Needed: a spacer that holds a choke coil off its core leg and lets cooling air rise between them.

- One side is glued to the leg's flat paper wrap. The opposite side is 11 mm out.
- In six of the nine places in a unit the taped coil bears on that outer side, two spacers to a side, 42 mm apart. In the other three a 14 mm wide wedge bears there.
- Wedges across the leg press the coil against it, so it works in compression.
- The coil's side is about 112 mm high and starts close to the level on which the spacer stands.
- The coil reaches 170 °C and is live at up to 600 V.
- 10,800 a year. The shop has no moulds.

A constant section suits this job: it can be bought as a pultruded glass-polyester length, in its 200 °C grade, and sawn off without a mould. The glass fibres run along the stick.

The section is a dogbone, 10 mm wide and 11 mm deep. The depth is the gap itself. The two bearing faces keep their width, with 1 mm corners so that they do not cut the wrap or the coil's tape. Between them a flute of 2.75 mm radius in each flank narrows the waist to 6.5 mm, which gives the air more room and still carries the squeeze straight through.

It is 114 mm long, about the height of the coil's side, so nearly every turn has something behind it.

The model, in CadQuery:

```python
"""Deep stick."""

import cadquery as cq

STICK_WIDTH = 10
STICK_DEPTH = 8
STICK_WAIST = 6.5
STICK_CORNER = 1
STICK_LENGTH = 114
WEDGE_T = 3  # of a folding pair, which takes up 0.35 more or less
DEEP_STICK_DEPTH = STICK_DEPTH + WEDGE_T


def dogbone(depth):
    """Section of a spacer stick, which bears on y = 0 and y = depth."""
    flute = depth / 4
    x = STICK_WAIST / 2 + flute
    return (
        cq.Sketch()
        .push([(0, depth / 2)])
        .rect(STICK_WIDTH, depth)
        .reset()
        .vertices()
        .fillet(STICK_CORNER)
        .reset()
        .push([(-x, depth / 2), (x, depth / 2)])
        .circle(flute, mode="s")
        .reset()
    )


depth = DEEP_STICK_DEPTH

result = cq.Workplane("XY").placeSketch(dogbone(depth)).extrude(STICK_LENGTH)
```
